We need the piece on the front of a switchgear truck that guides the hand crank onto the racking screw and holds the screw against being pulled inward.

Datum: the front face of the carrying plate, on the screw's axis.
- The screw's 20 mm shank comes through a 21 mm hole in the plate.
- A 27 mm collar on the screw starts 8 mm ahead of the plate and is 3 mm thick. Its rear face must find a seat.
- Ahead of it a 14 mm square, 18 mm over its rounded corners, runs to 26 mm. The crank needs at least 5 mm of room all round it.
- The plate has two M6 threads, 28 mm left and right of the axis.
- Flanges above and below the plate stand 40 mm apart. Their bends have an inside radius of 1 mm.

When someone forces the crank, the collar presses towards the plate with 6 kN. Indoor use, lightly greased. 1,500 a year.

The 6 kN pushes this piece onto its plate, so the floor under the collar does the work and the screws only locate. The floor is 8 mm thick with a 20.1 mm hole. The collar bears on a ring of π/4 x (27² - 20.1²) = 255 mm2, which makes 24 MPa. Mild steel S235 is ample, and yellow zinc protects it.

Ahead of the floor I open the bore to 30 mm. That clears the collar by 1.5 mm and leaves the crank 6 mm round the square's corners. The tube is 38 mm outside and ends 28 mm from the plate, 2 mm beyond the square, so the square is shielded.

A 4 mm flange, 76 mm long, tapers towards its two 6.6 mm holes. At its widest it is just under 39 mm and passes between the plate's flanges. Their bends leave only 38 mm flat, though, and a sharp rear edge rides on them and holds the piece 0.06 mm off the plate. So I chamfer that edge by 0.5 mm all round: the rear face is then 37.7 mm wide and lies flat between the bends. The screw heads clear the tube by 3 mm. Tube and flange are milled in one piece from flat bar, so there is no weld in the thrust path.

CAD program (build123d, mm):

```python
"""Crank socket. Z runs along the screw's axis toward the crank; z = 0 lies 2 mm (CHANNEL_T) behind the plate's front face."""

import math
from build123d import *

CUT = Mode.SUBTRACT
CHANNEL_T = 2
LEAD_D = 20
SOCKET_D = 38
SOCKET_BORE = 30
SOCKET_LENGTH = 30
SOCKET_FLOOR = 10
SOCKET_FLANGE = 6
SOCKET_SCREW_X = 28


def outline(*corners):
    """A face through corners (x, y) or (x, y, radius)."""
    points, ends, edges = [Vector(*c[:2]) for c in corners], [], []
    for k, corner in enumerate(corners):
        here = points[k]
        if len(corner) < 3 or not corner[2]:
            ends.append((here, None, here))
            continue
        back, on = (points[k - 1] - here).normalized(), (points[(k + 1) % len(points)] - here).normalized()
        half = math.radians(back.get_angle(on)) / 2
        run = corner[2] / math.tan(half)
        ends.append((here + back * run, here + (back + on).normalized() * corner[2] * (1 / math.sin(half) - 1), here + on * run))
    for k, (first, middle, last) in enumerate(ends):
        if (first - ends[k - 1][2]).length > 1e-6:
            edges.append(Edge.make_line(ends[k - 1][2], first))
        if middle is not None:
            edges.append(Edge.make_three_point_arc(first, middle, last))
    face = Face(Wire(edges))
    return face if face.normal_at().Z > 0 else -face


def half_section(*corners):
    """The half section (r, z) of a round piece."""
    return Plane.XZ * outline(*corners)


def stepped(start, *steps, edge=0.5):
    """The half section of a shaft from z = start through steps (diameter, to z), with its ends broken."""
    corners, z = [], start
    for d, to in steps:
        corners += [(d / 2, z), (d / 2, to)]
        z = to
    if edge:
        (r0, _), (r1, _) = corners[0], corners[-1]
        corners = [(r0 - edge, start), (r0, start + edge), *corners[1:-1], (r1, z - edge), (r1 - edge, z)]
    return half_section((0, start), *corners, (0, z))


def holes(d, *points):
    """Round holes in the sketch in hand."""
    with Locations(*(points or [(0, 0)])):
        Circle(d / 2, mode=CUT)


with BuildPart() as socket:
    with BuildSketch(Plane.XY.offset(CHANNEL_T)):
        add(outline(*[corner for s in (-1, 1) for corner in ((0, s * 20.5, SOCKET_D / 2), (-s * 38, s * 7, 9), (-s * 38, -s * 7, 9))]))
        holes(6.6, (-SOCKET_SCREW_X, 0), (SOCKET_SCREW_X, 0))
    extrude(amount=SOCKET_FLANGE - CHANNEL_T)
    chamfer(socket.faces().sort_by(Axis.Z)[0].outer_wire().edges(), 0.5)  # clears the bends of the plate's flanges
    revolve(half_section((0, SOCKET_FLANGE), (SOCKET_D / 2, SOCKET_FLANGE), (SOCKET_D / 2, SOCKET_LENGTH - 0.5), (SOCKET_D / 2 - 0.5, SOCKET_LENGTH), (0, SOCKET_LENGTH)), Axis.Z)
    revolve(stepped(0, (LEAD_D + 0.1, SOCKET_FLOOR), (SOCKET_BORE, SOCKET_LENGTH), edge=0), Axis.Z, mode=CUT)

result = socket.part
```
